Each of a servo motor's two cables, 7 mm across, passes through the 1.5 mm wall of a plastic outlet that is screwed to the motor's flat side. The cable's centre lies 5.4 mm above that side. The opening in the wall is an arch of 4.05 mm radius about the cable, with nearly straight sides down to the motor, and the outlet is lowered over the cable from above. Something must hold the cable there against a pull of 50 N in either direction and keep dust out, at up to 95 °C. The need is 100,000 a year.

The opening is closed by two parts, the outlet's arch and the motor's flat side, so the bush's neck has the same section: round over the cable, straight-sided and flat below. Nitrile rubber is soft enough to seal both, though 95 °C is near the top of its range.

The neck has a radius of 4.3 mm, so the arch squeezes it by 0.25 mm. Its flat sole reaches 0.3 mm too low, and the rounded undersides of the collars 0.65 mm, so both are pressed on the motor.

A collar on each side of the wall, 6.05 mm in radius, overlaps it by 2 mm. The groove between them is 1.7 mm long, so the 1.5 mm wall drops in easily. The collars are 1.5 and 1.7 mm thick.

The 7 mm bore is bonded to the cable's jacket over 4.9 mm. A 50 N pull on π × 7 × 4.9 = 108 mm² is about 0.5 MPa.

The model, in build123d:

```python
"""Cable bush. Bonded on the cable's jacket. The outlet's wall squeezes its groove, and its collars take the cable's pull and push."""

from build123d import *

CABLE_D, CABLE_H = 7, 5.4
OUTLET_WALL = 1.5
BUSH_NECK_R, BUSH_SQUEEZE, BUSH_CATCH, BUSH_COLLARS = 4.3, 0.25, 2, (1.5, 1.7)  # both collars overlap the wall by BUSH_CATCH
NOTCH_R = BUSH_NECK_R - BUSH_SQUEEZE
BUSH_R = NOTCH_R + BUSH_CATCH
BUSH_SOLE = 0.3  # squeezed against the motor's side


def arch(radius, x):
    """The bush's section at x: flat on the motor, round over the cable."""
    with BuildSketch(Plane.YZ.offset(x)) as section:
        with Locations((0, CABLE_H)):
            Rectangle(2 * radius, CABLE_H + BUSH_SOLE, align=(Align.CENTER, Align.MAX))
            Circle(radius)
    return section.sketch


BUSH_GROOVE = OUTLET_WALL + 0.2

with BuildPart() as bush:
    extrude(arch(BUSH_R, 0), -BUSH_COLLARS[0])
    extrude(arch(BUSH_NECK_R, 0), BUSH_GROOVE)
    extrude(arch(BUSH_R, BUSH_GROOVE), BUSH_COLLARS[1])
    with Locations(Plane.YZ * Pos(0, CABLE_H)):
        Hole(CABLE_D / 2)

result = bush.part
```
